Each side of an 88 kg crop drone stands on one landing loop, whose plane leans outward by 9° and whose datum lies in that plane midway between the legs, level with the frame's underside: 222 mm out from the aircraft's middle and 700 mm above the ground. Two sockets of 30.2 mm bore receive it 310 mm to either side, from 12 to 58 mm down the slope, each with an M5 cross bolt in the loop's plane at 42 mm, and a brace is clamped to each leg with another M5 bolt at 278 mm. It must take 434 N on each leg in a hard landing on rough fields, stay below 170 mm above ground in the middle, where granules fly out sideways, and survive fertiliser and stones; 600 are needed a year.

One bent tube can be both legs and the skid, with no joint near the ground. The sockets call for 30 mm outside; I take a 2 mm wall in 6061.

The skid isn't one long bar. It touches ground on two flats, each about 57 mm long, and rises between them, so a hump under the middle doesn't rock the aircraft. The rise leaves about 100 mm under the tube, and its top, about 132 mm up, stays below the granules. The legs spread from 310 to about 352 mm below a knee halfway down; the program's 365 mm is the corner before it is rounded.

With 434 N on the inner end of a flat, the lever to the socket's mouth is 134 mm. That gives 58 N·m / 1,155 mm³ = 50 MPa.

All bends have a 75 mm radius, so one bending tool does them. The tube is bent in T4, aged to T6, drilled for its four bolts in a jig, and powder-coated. The top 45 mm of each leg is masked, as a coat of 0.06 to 0.1 mm a side could use up the sockets' 0.2 mm of play.

The part in CadQuery (millimetres):

```python
"""Leg loop, drawn flat: from the datum, x runs along the aircraft and y up the slope of the loop's plane."""

import math
import cadquery as cq

FRAME_Z = 730
BEAM_H = 60
LEG_D = 30
LEG_WALL = 2
LEG_BEND = 75
LEG_LEAN = 9
LEG_HALF, FOOT_HALF, SKID_FLAT, KNEE_Z, SKID_RISE = 310, 365, 200, 350, 115
LEG_SEAT = 12
LEG_BOLT = 42
BRACE_Z = 425
LEG_TOP_Z = FRAME_Z - BEAM_H / 2  # the leg's axis, level with the beam's underside


def cos(angle):
    return math.cos(math.radians(angle))


def leg_drop(z):
    return (LEG_TOP_Z - z) / cos(LEG_LEAN)


LEG_HALF_PATH = [
    (LEG_HALF, -LEG_SEAT, 0),
    (LEG_HALF, -leg_drop(KNEE_Z), 0),
    (FOOT_HALF, -leg_drop(LEG_D / 2), 0),
    (SKID_FLAT, -leg_drop(LEG_D / 2), 0),
]
LEG_PATH = [
    *LEG_HALF_PATH,
    (0, SKID_RISE - leg_drop(LEG_D / 2), 0),
    *((-x, y, z) for x, y, z in LEG_HALF_PATH[::-1]),
]
LEG_HOLES = [(-drop, 0) for drop in (LEG_BOLT, leg_drop(BRACE_Z))]

middle = cq.Wire.makePolygon(LEG_PATH).fillet(LEG_BEND)
tube = (
    cq.Workplane("XZ", origin=LEG_PATH[0])
    .transformed(rotate=(0, 0, 45))
    .circle(LEG_D / 2)
    .circle(LEG_D / 2 - LEG_WALL)
    .sweep(middle)
)
holes = cq.Workplane("YZ").pushPoints(LEG_HOLES).circle(5.5 / 2).extrude(FOOT_HALF, both=True)

result = tube.cut(holes)
```
